- Closes the spring end of a pump's pressure control and carries its setting screw.
- Datum is the control block's end face. The port there is M27 x 2, opened to 27.2 mm for the first 4 mm, with a 24 x 2 O-ring.
- A loose pilot seat, 20 mm outside and 11.5 mm inside, must be backed up 14 mm inside the face. Oil pushes it outward on a 12 mm circle: 113 mm² x 35 MPa = 4.0 kN.
- A 15.92 mm follower with its own O-ring slides in the cap. Set to 350 bar, its outer end is 10 mm outside the face. It needs 4 mm more outward, then a solid stop.
- An M8 x 60 screw pushes the follower, and a locknut with a 26 mm face clamps on the outside.
- The oil round the follower is at no more than 2 bar.
- Quantity: 2,000 a year.

One turned piece does four jobs here: it closes the port, backs the pilot seat, guides the follower and holds the screw. All four lie on one axis, so it is lathe work with a milled hexagon.

The stud is 14 mm long, so its nose stands where the seat needs it. They touch on a ring from 17.4 to 20 mm, 76 mm², which gives 3.96 kN / 76 mm² = 52 MPa. Free-cutting steel is enough for that, and I blacken it.

The 16 mm bore ends 14 mm outside the face. That floor stops the follower after its 4 mm, and keeps it inside and sealed even if somebody takes the screw right out. A 2 mm entry cone leads the follower's O-ring in.

A 24 mm neck squeezes the port's O-ring by 20% and still leaves 4 mm of wall round the bore. The hexagon is 30 mm across and 27 mm high, so 13 mm remain above the floor for the M8 thread.

The part in OpenSCAD (millimetres):

```openscad
// Spring cap.

$fn = 96;
eps = 0.01;

BLOCK_BACK = 110;
PLUG_HEX = 30;
CAP_H = 27;
SEAT_Y = 85;
POPPET_CONE = 4;
POPPET_T = 2;
FOLLOWER_D = 16;
FOLLOWER_T = 7;
SET_OUT = 4;
SET_D = 8;
LARGE_STUD = 27;
STUD_L = 14;
STUD_NECK_L = 4;
STUD_UNDERCUT = 1.5;
CONTROL_SPRING_FITTED_LENGTH = 22;  // 164 N on the poppet: 350 bar at the outlet
SPRING_Y = SEAT_Y + POPPET_CONE + POPPET_T;
FOLLOWER_Y = SPRING_Y + CONTROL_SPRING_FITTED_LENGTH;
SET_TIP_Y = FOLLOWER_Y + FOLLOWER_T;
CAP_FLOOR = SET_TIP_Y + SET_OUT - BLOCK_BACK;

// Stud outline, from its chamfered tip up to the O-ring neck.
function stud(d, length = STUD_L) = [
    [d / 2 - 1.5, -length],
    [d / 2, 1.5 - length],
    [d / 2, -STUD_NECK_L],
    [d / 2 - STUD_UNDERCUT, -STUD_NECK_L],
    [d / 2 - STUD_UNDERCUT, 0]
];

// Round blank of a hexagon head, chamfered on top.
function hex_blank(flats, h) =
    let (r = flats / sqrt(3) + 0.1)
    [[r, 0], [r, h - 1.6], [flats / 2 - 0.5, h]];

// Solid of revolution about z under an outline.
module turned(outline) {
    rotate_extrude()
        polygon(concat(
            [[0, outline[0][1]]],
            outline,
            [[0, outline[len(outline) - 1][1]]]
        ));
}

module hexagon(flats, z0, z1) {
    translate([0, 0, z0])
        cylinder(r = flats / sqrt(3), h = z1 - z0, $fn = 6);
}

// Threaded stud with an O-ring neck under a hexagon.
module screw_in(d, flats, h) {
    intersection() {
        turned(concat(stud(d), hex_blank(flats, h)));
        hexagon(flats, -STUD_L - 1, h + 1);
    }
}

CAP_BORE = [
    [FOLLOWER_D / 2 + 0.7, -STUD_L - eps],
    [FOLLOWER_D / 2 + 0.7, -STUD_L],
    [FOLLOWER_D / 2, 2 - STUD_L],
    [FOLLOWER_D / 2, CAP_FLOOR]
];

difference() {
    screw_in(LARGE_STUD, PLUG_HEX, CAP_H);
    turned(CAP_BORE);
    translate([0, 0, CAP_FLOOR - 1])
        cylinder(d = SET_D, h = CAP_H - CAP_FLOOR + 2);
}
```
